This block carries the left drive wheel's axle and gearmotor on a luggage cart, and swings with a castor arm. Datum: axle line at the gearhead's face; x outboard, y rearward, z up.

- Gearhead and motor, 2 kg: 40 mm spigot, four M5 on a 52 circle at 45°.
- Coupling, 38 across: x = 14 to 48.
- Bearings 17 × 40 × 12 at x = 56 and 80. Cap on x = 94: 2 mm pilot, four M4 on a 50 circle.
- A fixed rail crosses at x = 38.75 to 48.75. Its opening is 72 wide and reaches from the floor to z = 29. The block moves 7 up and down.
- Castor arm: underside z = 25, x = 52 to 94, end at y = −30 parallel to the axle; M8 at x = 62 and 84, y = −98 and −42.
- A lever presses with 410 N at (70, 43, 21).
- A buffer bears on z = 35 at x = 73, y = 10.
- Wheel load 1.5 kN at x = 122; torque 21 N m.
- 60 a year.

Gearhead and axle must share a line, so one piece of 6061-T6 holds both, milled from bar in three set-ups. A 10 mm wall takes the gearhead, and a 42 mm long boss takes the bearings. Between them a 42 mm gap holds the coupling and lets the fixed rail through. Only a floor strip 60 × 10 mm crosses it, 6 mm inside the rail's opening on each side. It carries just the motor unit and its torque.

The bearing bore is 38.2 mm deep and ends on a 35 mm shoulder, which leaves the outer rings 0.2 mm of float. The gearhead's screws go in from outboard, through 9 mm holes that pass the bore with 1.5 mm of wall.

Forward, a nose 80 mm long seats the castor arm. A step behind the seat squares the arm, and so sets the wheel's toe. On a sill the wheel acts 49 mm outboard of the buffer: 73 N m, or 1.7 kN on each of two M8 screws. A short heel behind takes the lever.

The model, in CadQuery:

```python
"""Left bearing block."""

import math
import cadquery as cq

AXLE_Z = 75
CLEAR = {3: 3.4, 4: 4.5, 5: 5.5, 6: 6.6, 8: 9}
LEAD_IN = 0.5
CASTOR_H = 100
HEEL_END = 52
HEEL_Z = 96
BLOCK_X, BLOCK_L, BLOCK_W, BLOCK_Z, BLOCK_H = 170, 94, 60, 40, 70
BLOCK_WALL, BLOCK_GAP, BLOCK_GAP_Z = 10, 42, 50
BLOCK_END = BLOCK_X + BLOCK_L
NOSE_X, NOSE_Y = BLOCK_X + BLOCK_WALL + BLOCK_GAP, -110  # the block reaches forward under the castor arm
NOSE_MIDDLE = (NOSE_X + BLOCK_END) / 2
SWING_SCREWS_Y, SWING_SCREW_PITCH, SWING_SCREW_DEPTH = -70, (22, 56), 18
BEARING_OD = 40
BEARING_W = 12
SHOULDER_D = 35
SPACER_L = 12
CAP_PILOT = 2
CAP_PCD = 50
BEARING_FLOAT = 0.2
OUTER_BEARING_X = BLOCK_END - CAP_PILOT - BEARING_W
INNER_BEARING_X = OUTER_BEARING_X - SPACER_L - BEARING_W
GEAR_SPIGOT_D = 40
GEAR_PCD = 52
GEAR_ACCESS_D = 9
SIDES = (1, -1)


def sin(angle):
    return math.sin(math.radians(angle))


def cos(angle):
    return math.cos(math.radians(angle))


def grid(centre, size):
    return [(centre[0] + i * size[0] / 2, centre[1] + j * size[1] / 2) for i in SIDES for j in SIDES]


def circle_of(diameter, count, start=0):
    return [(diameter / 2 * cos(start + 360 / count * k), diameter / 2 * sin(start + 360 / count * k)) for k in range(count)]


SWING_SCREWS = grid((NOSE_MIDDLE, SWING_SCREWS_Y), SWING_SCREW_PITCH)


def make_left_bearing_block():
    """The body of a bogie. The axle runs along x; the gearhead's face is x = 0."""
    low, high, gap_floor, seat = BLOCK_Z - AXLE_Z, BLOCK_Z + BLOCK_H - AXLE_Z, BLOCK_GAP_Z - AXLE_Z, CASTOR_H - AXLE_Z
    gap_end = NOSE_X - BLOCK_X
    inner = cq.Workplane(cq.Plane((0, 0, 0), (0, 1, 0), (-1, 0, 0)))
    outer = cq.Workplane("YZ", origin=(BLOCK_L, 0, 0))
    nose = cq.Workplane("XY", origin=(gap_end, NOSE_Y, low)).box(
        BLOCK_L - gap_end, -BLOCK_W / 2 - NOSE_Y, seat - low, centered=False
    )
    heel = cq.Workplane("XY", origin=(gap_end, BLOCK_W / 2, low)).box(
        BLOCK_L - gap_end, HEEL_END - BLOCK_W / 2, HEEL_Z - AXLE_Z - low, centered=False
    )
    block = (
        cq.Workplane("XZ")
        .polyline([(0, low), (BLOCK_L, low), (BLOCK_L, high), (gap_end, high), (gap_end, gap_floor), (BLOCK_WALL, gap_floor), (BLOCK_WALL, high), (0, high)])
        .close()
        .extrude(BLOCK_W / 2, both=True)
        .union(nose)
        .union(heel)
    )
    block = (
        block.copyWorkplane(outer)
        .pushPoints([(0, 0)])
        .hole(BEARING_OD, BLOCK_END - INNER_BEARING_X + BEARING_FLOAT)  # H7
        .pushPoints([(0, 0)])
        .hole(SHOULDER_D, BLOCK_L - gap_end)
        .pushPoints([(0, 0)])
        .cskHole(BEARING_OD, BEARING_OD + 2 * LEAD_IN, 90, 1)
        .pushPoints(circle_of(GEAR_PCD, 4, 45))
        .hole(GEAR_ACCESS_D, BLOCK_L - gap_end)  # the gearhead's screws and their key pass here
        .pushPoints(circle_of(CAP_PCD, 4))
        .hole(4, 12)  # M4
    )
    block = (
        block.copyWorkplane(inner)
        .pushPoints([(0, 0)])
        .cskHole(GEAR_SPIGOT_D, GEAR_SPIGOT_D + 2 * LEAD_IN, 90, BLOCK_WALL)  # H7
        .pushPoints(circle_of(GEAR_PCD, 4, 45))
        .hole(CLEAR[5], BLOCK_WALL)
    )
    return (
        block.copyWorkplane(cq.Workplane("XY", origin=(0, 0, seat)))
        .pushPoints([(x - BLOCK_X, y) for x, y in SWING_SCREWS])
        .hole(8, SWING_SCREW_DEPTH + 4)  # M8
    )


result = make_left_bearing_block()
```
